Ten rollers hang under an indexing table and follow the grooves of a hardened cam, which turns the table and then locks it.

Each roller turns on a fixed, hardened pin. The journal is 13.98 mm across and 13.2 mm long, between the table's underside and a 17 mm head. The head must not touch the groove's flanks. The pins stand 42 mm apart, and a rib at least 20 mm thick passes between two neighbours. The cam reaches up to 1.5 mm below the table's underside.

Needs:
- 6,200 N sideways when locked, about 800 N while turning
- splashed gear oil
- all rollers on one table alike: it must stop within 0.007 mm at their circle
- 4,000 a year

At 6,200 N the contact with the cam sets the material. A 20 mm roller bears over 11.2 mm of its width, which gives about 1,400 MPa. That calls for bearing steel, hardened through.

The 20 mm outside fits the room: it stands 1.5 mm proud of the pin's head on each side, and leaves 22 mm for the rib. With a 14 mm bore the wall is 3 mm.

The roller is its own plain bearing, with 0.02 mm of play on the journal. Pressure there is 6,200/(14 × 13) = 34 MPa when locked and about 4 MPa while turning. Needles would need a thinner pin. The width is 13 mm, which leaves 0.2 mm of float.

Rollers are turned, parted off, hardened and ground all over. To make one table's set alike they are sorted in steps of 0.003 mm, which is cheaper than grinding every one to that limit.

The part in build123d (millimetres):

```python
"""Roller."""

from math import hypot
from build123d import *

ROLLER_D = 20
ROLLER_W = 13
ROLLER_BORE = 14
ROLLER_FLOAT = 0.1


def chamfered(points):
    """The corners (r, z) of a turned outline; a third number is the chamfer at that corner."""
    out = []
    for before, (r, z, *size), after in zip(points[-1:] + points, points, points[1:] + points[:1]):
        for u, v, *_ in (before, after) if size else ():
            share = size[0] / hypot(u - r, v - z)
            out.append((r + (u - r) * share, z + (v - z) * share))
        out += [] if size else [(r, z)]
    return out


def section(points):
    return Face(Wire.make_polygon([(r, 0, z) for r, z in chamfered(points)]))


def ring(bore, outside, width, edge=0.3):
    return [(bore / 2, 0, edge), (outside / 2, 0, edge), (outside / 2, width, edge), (bore / 2, width, edge)]


ROLLER_OUTLINE = [(r, z - ROLLER_W - ROLLER_FLOAT, edge) for r, z, edge in ring(ROLLER_BORE, ROLLER_D, ROLLER_W, 0.4)]
outline = ROLLER_OUTLINE

with BuildPart() as piece:
    revolve(section(outline), Axis.Z)

result = piece.part
```
